- Carries a generator's magnets on its shaft and closes their magnetic circuit; 1,500 a year.
- Datum: shaft axis and the hub's mid-plane, z = 0.
- Shaft: seat 40.04 across from z = −20 to 20, then a collar 48 across on the −z side. A 12 × 8 × 32 key stands 3 mm out of the seat.
- Magnets: two rows of 12, each 22 wide and 36.9 long, with flat backs 43.7 from the axis. One row covers z = −37 to 0, the other 0 to 37, turned 5° from each other. Epoxy holds them.
- Each pole passes 1.23 mWb into the hub.
- Peak torque 57 N m, up to 1,000 rpm.

The hub must carry flux as well as torque, so it is solid mild steel, turned from bar. Twelve flats a row, 23.1 mm wide, are milled at 43.7 from the axis and leave room to centre the 22 mm magnets. The rows are turned 2.5° each way from the keyway.

The 40 mm bore is 40 long and presses on the seat. The through keyway, 3.3 deep, can be broached. At the peak the key's flank sees 57 / 0.02 = 2,850 N over 20 × 3 mm, or 48 MPa.

Each end is recessed 17 deep and 72 across, which clears the collar and saves about 0.75 kg. The rim left under the flats is 7.7 mm thick; taken as that thin all along, it carries half a pole's flux at 0.615 mWb / (7.7 × 74 mm²) = 1.1 T, well below saturation.

CAD program (FreeCAD, mm):

```python
"""Rotor hub. A drum with two rows of magnet flats; z = 0 is its middle."""

import FreeCAD as App
import Part
from FreeCAD import Vector

POLES = 12
CORE_BORE = 100
CORE_L = 74
SLOTS = 36
SLOT_PITCH = 360 / SLOTS
AIR_GAP, BAND_T = 1, 0.3
ROW_L = CORE_L / 2
MAGNET_T = 5
MAGNET_TOP_R = CORE_BORE / 2 - AIR_GAP - BAND_T
FLAT_R, FLAT_W = MAGNET_TOP_R - MAGNET_T, 23.2  # a gluing jig centres each magnet on its flat within 0.05, or the rotor cogs
STAGGER = SLOT_PITCH / 2  # between the two rows: it cancels the cogging's odd harmonics, and the magnets' width the second
HUB_D, HUB_BORE, HUB_SEAT_L, HUB_RECESS_D, HUB_RECESS_R = 90.4, 40, 40, 72, 3
SHAFT_CHAMFER = 1
HUB_KEY = (12, 8, 32, 5)
HUB_KEYWAY_DEPTH = 3.3

bore, web, end = HUB_BORE / 2, HUB_SEAT_L / 2, CORE_L / 2
hub = Part.makeCylinder(HUB_D / 2, CORE_L, Vector(0, 0, -end))
hub = hub.cut(Part.makeCylinder(bore, CORE_L, Vector(0, 0, -end)))

for way in (-1, 1):
    # recess, with a rounded corner at the web
    floor = Vector(0, 0, way * web)
    recess = Part.makeCylinder(HUB_RECESS_D / 2, end - web, floor, Vector(0, 0, way))
    corner = [e for e in recess.Edges if abs(e.CenterOfMass.z - floor.z) < 1e-6]
    hub = hub.cut(recess.makeFillet(HUB_RECESS_R, corner))

    # chamfer of the bore
    hub = hub.cut(Part.makeCone(bore + SHAFT_CHAMFER, bore, SHAFT_CHAMFER, floor, Vector(0, 0, -way)))

    # magnet flats
    flat = Part.makeBox(MAGNET_T, FLAT_W, ROW_L, Vector(FLAT_R, -FLAT_W / 2, min(0, way * ROW_L)))
    for i in range(POLES):
        angle = way * STAGGER / 2 + i * 360 / POLES
        hub = hub.cut(flat.rotated(Vector(0, 0, 0), Vector(0, 0, 1), angle))

# keyway
hub = hub.cut(Part.makeBox(bore + HUB_KEYWAY_DEPTH, HUB_KEY[0], CORE_L, Vector(0, -HUB_KEY[0] / 2, -end)))

result = hub.removeSplitter()
Part.show(result)
```
